- Separates thin control wires from a motor drive's power terminals. The wires lie on it. The installer fits it after connecting the motor.
- It lies on the flat front of a clear terminal guard, 2.4 thick. Datum: middle of the terminal row; x right, y up.
- Guard holes: 6.5, pitch 18. Those at x 9, 27, 45 and 63, y 0, are live motor and brake terminals and must be covered. Those from x -9 leftward stay open for a screwdriver.
- Control wires must keep 8 from live metal, measured round the edges.
- An M3 thread is ready in the guard at x 45, y -19.
- Room: x up to 87 above y -12, and up to 71.5 below it; y from -25.5 to 14. Along the step at y -12 the housing's wall stands back at least 1 more, also round the inner corner, so an edge on that line and a rounding of 2 there are free.
- Load: only the wires' weight. Air to 50 °C.
- 20,000 a year.

This is a flat insulating cover with no load to speak of, so it is die cut from 1 mm flame-retardant polycarbonate sheet. A cutting rule is enough, and no mould has to be paid for.

- **Left edge:** at x 0, midway between the last open hole and the first covered one. From there it is 9 - 3.25 = 5.75 to the open hole's rim, and another 2.4 through the guard. A wire at the edge is therefore more than 8 from live metal, while the screwdriver still has its hole.
- **Other edges:** x 86.5, narrowing to 71 below y -12, and y from -25 to 13.7. The sheet fills the room with a small gap, so wires have little chance to slip beside it.
- **Fixing:** one 3.4 hole at x 45, y -19 for an M3 screw. It lies clear of the terminal holes, so the sheet stays whole over all four.
- **Corners:** rounded to 2.

The part in FreeCAD (millimetres):

```python
"""Wire floor. The floor under the control wires. It is screwed on once the motor is wired, and shuts the guard's holes over PB, U, V and W."""

import FreeCAD as App
import Part
from FreeCAD import Vector

SEAM = 0.5
CORNER_R = 2
M3_HOLE = 3.4
POLE_PITCH = 18
POLES = [POLE_PITCH * (k - 3.5) for k in range(8)]  # L1, L2, L3, PA, PB, U, V, W
GUARD_X = 87
GUARD_Y = (-12, 13.7)
GUARD_APRON = (71.5, -26)
FLOOR_T = 1
FLOOR_SCREW = (POLES[6], -19)

(half, edge), (knee, top) = GUARD_APRON, GUARD_Y
outline = [(0, edge + 1), (half - SEAM, edge + 1), (half - SEAM, knee), (GUARD_X - SEAM, knee), (GUARD_X - SEAM, top), (0, top)]
plan = Part.makePolygon([Vector(x, y, 0) for x, y in outline + outline[:1]])
part = Part.Face(plan).extrude(Vector(0, 0, FLOOR_T))
corners = [e for e in part.Edges if e.BoundBox.ZLength > FLOOR_T / 2]
part = part.makeFillet(CORNER_R, corners)
part = part.cut(Part.makeCylinder(M3_HOLE / 2, FLOOR_T, Vector(*FLOOR_SCREW, 0)))

result = part
Part.show(result)
```
